The suction ports of our pump take 2-1/2 NPT pipe, but we have no tap that size and the cast 316 manifold won't swing in our lathe. Design an insert that carries the thread.

Each port boss is 92 mm across, with a plain socket 79 mm in diameter and 24 mm deep from its face; a 56 mm gallery leads on from there. The pipe enters 17.3 mm hand-tight, and two or three turns more under the wrench, at 3.175 mm a turn. It mustn't touch bottom.

The joint to the manifold is permanent and must hold 2 bar of fresh or brackish water at up to 60 °C, as well as the pull of a pipe wrench. There are two ports on each pump, so 600 inserts a year.

A small ring can be threaded where the manifold can't, so the insert is turned from 316 tube, given its taper thread in the lathe and furnace-brazed into the socket. The same steel as the casting avoids a galvanic pair.

The spigot is 78.9 mm, leaving 0.05 mm all round for the braze, and 21 mm long. Water at 2 bar pushes with only 1 kN on over 5000 mm² of joint, so the area is there for the wrench. A 5 mm flange, 92 mm across like the boss, sets the depth and thickens the mouth, where the thread is widest.

The whole sleeve is 26 mm long. Hand-tight plus three turns brings the pipe 27 mm in, and the socket floor lies 29 mm from the mouth, so it doesn't bottom. The mouth is chamfered to start the pipe, and the outer edge is rounded to 3 mm.

CAD program (FreeCAD, mm):

```python
"""Inlet sleeve."""

import FreeCAD as App
import Part
from FreeCAD import Vector

PLAY = 0.1
INLET_PORT = (165, 92, 79, 70.16, 25.4 / 8, 17.3)  # 2-1/2 NPT
NPT_TAPER, NPT_HEIGHT, NPT_RUN_OUT = 1 / 16, 0.76, 2  # on the diameter; in pitches; pitches past the sleeve
SLEEVE_FLANGE = 5
SLEEVE_L = 26
PORT_ROUND = 3


def turned(*profile):
    """A body of revolution about z, from (diameter, z) corners."""
    points = [Vector(d / 2, 0, z) for d, z in profile]
    face = Part.Face(Part.makePolygon(points + points[:1]))
    return face.revolve(Vector(0, 0, 0), Vector(0, 0, 1), 360)


def npt_major(port, z):
    """The major diameter of a port's thread, z outward from its mouth."""
    return port[3] + NPT_HEIGHT * port[4] + NPT_TAPER * z


def npt_plain(port):
    """The port's thread tapers 1 in 16; like all threads it is drawn plain, here at its major diameter two pitches past the sleeve's inner end"""
    return round(npt_major(port, -SLEEVE_L - NPT_RUN_OUT * port[4]), 2)


port = INLET_PORT

outside, spigot, mouth, bore = port[1], port[2] - PLAY, npt_major(port, 0) + 1, npt_plain(port)
# the socket is deeper than the sleeve, and gives the pipe's tip room
sleeve = turned((bore, -SLEEVE_L), (spigot, -SLEEVE_L), (spigot, -SLEEVE_FLANGE), (outside, -SLEEVE_FLANGE), (outside, 0),
                (mouth, 0), (bore, (bore - mouth) / 2))
rim = [e for e in sleeve.Edges
       if isinstance(e.Curve, Part.Circle)
       and abs(e.Curve.Center.z) < 1e-6
       and abs(e.Curve.Radius - outside / 2) < 1e-6]
sleeve = sleeve.makeFillet(PORT_ROUND, rim)

result = sleeve
Part.show(result)
```
